A vehicle battery of eight cells must be held down in its tray. Two steel brackets reach over the cells; this part spreads their force.

- The cells stand in a row at a pitch of 78 mm, each 76 mm wide, with level tops. Their cases are live.
- Along one edge of the tops a strip 28 mm wide is free; beyond it lie bare copper connectors. At one end of the row a bare cable lug crosses the strip, from 268 mm off the row's middle outward.
- A foam strip, squeezed to 3 mm, lies between this part and the cells. It presses with 500 N in all.
- Each bracket ends in a foot 4 mm thick with two Ø5.5 holes, 36 mm apart along the row. The feet are centred 117 mm to either side of the row's middle, and their holes lie 11.5 mm in from the cells' edge. Their height can be set to suit, up to 20 mm above the cells.
- Every cell must be pressed, and no metal may touch a case.
- 150 a year.

Live cases call for an insulator that is also stiff and takes a thread. Phenolic laminate does all three and comes as strip.

The bar is 516 mm long, so it laps each outermost cell by 23 mm and stops over 10 mm short of the cable lug. Its width of 20 mm leaves 6.5 mm to the copper. At 12 mm thick the worst bending is at the outer screws, where 123 mm overhangs: 0.97 N/mm x 123² / 2 = 7.3 N m, or 20 MPa beside the hole. The ends still bend up by some tenths of a millimetre, so the outermost cells are pressed clearly less than the others.

Four M5 holes are tapped straight into the laminate, 99 and 135 mm either side of the middle. Nuts underneath would bring metal to the cells. A screw 12 mm long passes the 4 mm foot and stops 4 mm above the bar's underside.

Sawing to length and tapping in a jig is all the work at this number.

The model, in CadQuery:

```python
"""Cell bar. It lies along y, with the row's middle at y = 0.

Its underside is at z = 0, 3 mm above the cells; its holes are at x = 0, 11.5 mm in from the cells' edge.
"""

import cadquery as cq

SIDES = {"left": -1, "right": 1}
CELL = (180, 76, 450)
CELL_PAD = 2
CELL_PITCH = CELL[1] + CELL_PAD
CLAMP_Y = 1.5 * CELL_PITCH
HOLD_BAR = (20, 516, 12)
HOLD_SCREW_PITCH = 36

HOLD_SCREWS = [(0, s * CLAMP_Y + i * HOLD_SCREW_PITCH / 2) for s in SIDES.values() for i in (-1, 1)]

bar = (
    cq.Workplane("XY")
    .box(*HOLD_BAR, centered=(True, True, False))
    .faces(">Z")
    .workplane(origin=(0, 0, 0))
    .pushPoints(HOLD_SCREWS)
    .hole(5)
)

result = bar
```
